Behind the motor of a robot joint, this part supports the rear bearing of a central tube and a drive board, whose heat it must lead into the housing's floor. Heights count from that floor, angles from the cable entry. The room is 110 mm across. The floor has M3 threads 50 mm out at 45, 135, 225 and 315°, each 5.5 mm to the side away from the entry. A sensor board with 25 mm wide notches at those angles lies below, its screw heads reaching 20.6 mm. The bearing, 25 × 32 × 4 mm, starts at 23.5 mm. The drive board rests at 31.5 mm on M3 screws 51 mm out at the same angles; socket pins stick out beneath it beside the 45° screw, on the side away from the entry. In one joint of three, M3 posts 20 mm long take the place of these screws: they stand on the board and carry the joint's cap. A 13 mm solenoid passes upward 29 mm out at 90°. Yearly need: 3,000.

Heat decides the material: aluminium, in one piece from board to floor. It is turned from bar as a cup, and the mill then leaves a plate on four legs.

The legs are 22 mm wide, to fit the sensor board's notches, and end 54.5 mm from the axis, 0.5 mm inside the wall. The plate lies from 23.5 to 28 mm, above the screw heads. That leaves 3.5 mm under the drive board for a soft pad that takes its heat.

The bearing sits in a 32.03 mm bore with room for a glue line, under a 0.5 mm lip. Long M3 screws in sunk 3.4 mm holes hold the legs down; their play lets the bearing centre the carrier on the tube before they are tightened. Each leg also has an M3 thread on top for the board.

A 14.5 mm slot, open to the rim, lets the solenoid through. The leg at 45° is cut back to 28 mm on one side, clear of the socket's pins.

The model, in CadQuery:

```python
"""Heavy carrier. It holds the through tube's rear bearing, the drive board and the cap's posts, and leads the board's heat into the housing."""

import math
import cadquery as cq

BOND = 0.03
LEAD_IN = 0.4
CHAMFER = 0.3

shaft = 16  # radius of the motor shaft's rear end
post_r = 51
posts = (45, 135, 225, 315)  # angles of the carrier's legs from the branch
solenoid = 90  # angle of the solenoid
tail = (6705, 16)  # number and outer radius of the bearing on the through tube
stepped = (45,)  # angles of the legs that are cut back under a socket's pins
rim = post_r + 3.5

CATCH_X = 13
SOLENOID_R = 6.5
CARRIER_Z = 23.5
CARRIER_TOP = 28
DRIVE_Z = 31.5
LEG = 22
LEG_WALL = 8.5
LEG_SCREW = 5.5
LEG_SEAT = 24.5
LEG_CORNER = 6.5
TAIL_WIDTH = 4

# M3: clearance, counterbore, pitch and core
CLEARANCE = 3.4
COUNTERBORE = 6
PITCH = 0.5
THREAD = 3
CORE = 2.5
THREAD_DEPTH = 7.5


def leg_screws():
    """One in each leg of the carrier, on the side away from the branch."""
    points = []
    for angle in posts:
        a, x, y = math.radians(angle), post_r - 1, math.copysign(LEG_SCREW, 180 - angle)
        points.append((x * math.cos(a) - y * math.sin(a), x * math.sin(a) + y * math.cos(a)))
    return points


def carrier_outline():
    """What the mill leaves of the turned cup: the plate and its legs."""
    plate = rim - LEG_WALL - 3
    outline = (
        cq.Workplane("XY")
        .circle(plate)
        .extrude(DRIVE_Z)
        .union(cq.Workplane("XY").polarArray(rim - 8, posts[0], 360, len(posts)).rect(22, LEG).extrude(DRIVE_Z))
    )
    outline = (
        outline.edges("|Z")
        .filter(lambda e: abs(math.hypot(e.Center().x, e.Center().y) - plate) < 0.01 and abs(e.Center().y) > 1)
        .fillet(LEG_CORNER)
    )
    width = 2 * SOLENOID_R + 1.5
    solenoid_way = (
        cq.Workplane("XY")
        .center(shaft + CATCH_X + 20, 0)
        .slot2D(40 + width, width)
        .extrude(DRIVE_Z)
        .rotate((0, 0, 0), (0, 0, 1), solenoid)
    )
    return outline.cut(solenoid_way)


wall, seat, lip = rim - LEG_WALL, tail[1] + BOND / 2, CARRIER_Z + TAIL_WIDTH
carrier = (
    cq.Workplane("XZ")
    .polyline([
        (wall, CHAMFER), (wall + CHAMFER, 0),
        (rim - LEAD_IN, 0), (rim, LEAD_IN),
        (rim, DRIVE_Z - CHAMFER), (rim - CHAMFER, DRIVE_Z),
        (wall + CHAMFER, DRIVE_Z), (wall, DRIVE_Z - CHAMFER),
        (wall, CARRIER_TOP), (seat - 1, CARRIER_TOP), (seat - 1, lip), (seat, lip),
        (seat, CARRIER_Z + CHAMFER), (seat + CHAMFER, CARRIER_Z),
        (wall, CARRIER_Z),
    ])
    .close()
    .revolve(360, (0, 0), (0, 1))
    .intersect(carrier_outline())
)

step = (
    cq.Workplane("XY")
    .box(LEG, LEG / 2, DRIVE_Z, centered=(True, False, False))
    .translate((post_r, LEG_SCREW, CARRIER_TOP))
)
for angle in stepped:
    carrier = carrier.cut(step.rotate((0, 0, 0), (0, 0, 1), angle))

# Tapped holes for the posts
depth = THREAD_DEPTH + 1.6 * PITCH
tapped = (
    cq.Workplane("XZ", origin=(post_r, 0, DRIVE_Z))
    .polyline([
        (0, -depth - CORE / 2 * math.tan(math.radians(20))),
        (CORE / 2, -depth),
        (CORE / 2, -THREAD_DEPTH),
        (THREAD / 2, -THREAD_DEPTH),
        (THREAD / 2, 0),
        (0, 0),
    ])
    .close()
    .revolve(360, (0, 0), (0, 1))
)
for angle in posts:
    carrier = carrier.cut(tapped.rotate((0, 0, 0), (0, 0, 1), angle))

carrier = (
    carrier.copyWorkplane(cq.Workplane("XY", origin=(0, 0, DRIVE_Z)))
    .pushPoints(leg_screws())
    .cboreHole(CLEARANCE, COUNTERBORE, DRIVE_Z - LEG_SEAT)
)

result = carrier
```
